One upright of a moving gantry has leads running up its outer face, and they need a cover that the operator sees. Datum: the middle of the upright's foot; x points outward, y back, z up.

- Upright: 15 mm thick in x, 107 mm deep, 306 mm tall, with a beam on top. M4 threads in its front and rear edges at x = 0, z = 16 and 295.
- M5 spacers 11.5 mm long stand on its outer face at y = ±21, z = 125 and 230. Brackets outside are screwed to them through the cover, and the spacers take the load.
- Six leads, up to 7 mm thick, enter from outside, spread over 37 mm about y = 20, z = 73. The opening's edge gets a rubber trim.
- At z = 28 to 30 a table slot's edge passes at x = 23.5.
- 120 a year.

The upright itself can be the fourth wall of the duct, so the cover is a channel with two bends. It is laser-cut from 1.5 mm 5052, which folds without cracking and anodises.

Inside, the channel is 107 mm wide and fits over the upright's edges, where four M4 screws hold it. Its web lies on the spacers' ends, which leaves a duct 11.5 mm deep for 7 mm leads. The outer face comes to x = 20.5, 3 mm clear of the table slot.

Four 5.5 mm holes let the bracket screws through to the spacers. The sheet is only clamped between bracket and spacer, so the brackets' load doesn't bend it. The leads enter through a round-ended opening, 50 x 44 mm, which leaves room for the trim and has no corners to split it. The cover starts 3 mm above the foot and ends under the beam.

CAD program (FreeCAD, mm):

```python
"""Right upright cover."""

import FreeCAD as App
import Part
from FreeCAD import Vector

RIGHT = Vector(1, 0, 0)
FRONT = Vector(0, -1, 0)
CLEAR = {3: 3.4, 4: 4.5, 5: 5.5, 6: 6.6}


def grid(us, vs):
    return [(u, v) for u in us for v in vs]


def both(u, middle=0):
    return middle - u, middle + u


TUBE = 40
FRAME_BOTTOM = 85
DOOR_OPENING = 500
SILL = FRAME_BOTTOM + TUBE
LINTEL = SILL + DOOR_OPENING
WAIST = LINTEL + TUBE
SHEET = 1.5
PAD = 6
DUCT_HOLE = (50, 44)
Y_BLOCK = dict(top=30)  # HGH20CA
BED_T = 14
BED_Z = WAIST + PAD + BED_T
TIE_Z = BED_Z + Y_BLOCK["top"]
TIE_T = 12
OPENING_HALF, BRIDGE_HALF, UPRIGHT_T, UPRIGHT_D = 364, 392, 15, 110
UPRIGHT_X, UPRIGHT_Z = OPENING_HALF + UPRIGHT_T / 2, TIE_Z + TIE_T
BEAM_Z = 1100
BEAM_H = 134
UPRIGHT_H = BEAM_Z - BEAM_H / 2 - UPRIGHT_Z
COVER_SCREW_Z, DUCT_HOLE_AT = (16, 295), (20, 73)
MAST_CLAMP_Z, BRACKET_BOLT_Z, CLAMP_EARS = 230, 125, both(21)


def holes(points, way, d, depth):
    """Cylinders that go in from a face that looks the given way."""
    return [Part.makeCylinder(d / 2, depth, point, way * -1) for point in points]


def rounded_block(left, right, half, limits, radius):
    """A block with its two upright edges on the right rounded."""
    low, high = limits
    block = Part.makeBox(right - left, 2 * half, high - low, Vector(left, -half, low))
    edges = [e for e in block.Edges
             if abs(e.CenterOfMass.x - right) < 1e-6
             and abs(e.CenterOfMass.z - (low + high) / 2) < 1e-6]
    return block.makeFillet(radius, edges)


def slot(spot, along, across, limits):
    """A slot through a face that looks along x, with its length along y."""
    x, (y, z) = limits[0], spot
    r = across / 2
    y1, y2 = both(along / 2 - r, y)
    a, b = Vector(x, y1, z - r), Vector(x, y2, z - r)
    c, d = Vector(x, y2, z + r), Vector(x, y1, z + r)
    wire = Part.Wire([
        Part.LineSegment(a, b).toShape(),
        Part.Arc(b, Vector(x, y2 + r, z), c).toShape(),
        Part.LineSegment(c, d).toShape(),
        Part.Arc(d, Vector(x, y1 - r, z), a).toShape(),
    ])
    return Part.Face(wire).extrude(Vector(limits[1] - limits[0], 0, 0))


DUCT_POSTS = grid(CLAMP_EARS, (BRACKET_BOLT_Z, MAST_CLAMP_Z))
wired = True

inner, outer, half = -UPRIGHT_T / 2, BRIDGE_HALF - UPRIGHT_X, UPRIGHT_D / 2

part = rounded_block(inner, outer, half, (3, UPRIGHT_H), 2 * SHEET)
part = part.cut(rounded_block(inner, outer - SHEET, half - SHEET, (3, UPRIGHT_H), SHEET))

cuts = holes([Vector(0, -half, z) for z in COVER_SCREW_Z], FRONT, CLEAR[4], UPRIGHT_D)
if wired:
    cuts += holes([Vector(outer, y, z) for y, z in DUCT_POSTS], RIGHT, CLEAR[5], SHEET)
    cuts.append(slot(DUCT_HOLE_AT, *DUCT_HOLE, (outer - SHEET, outer)))

result = part.cut(cuts).removeSplitter()
Part.show(result)
```
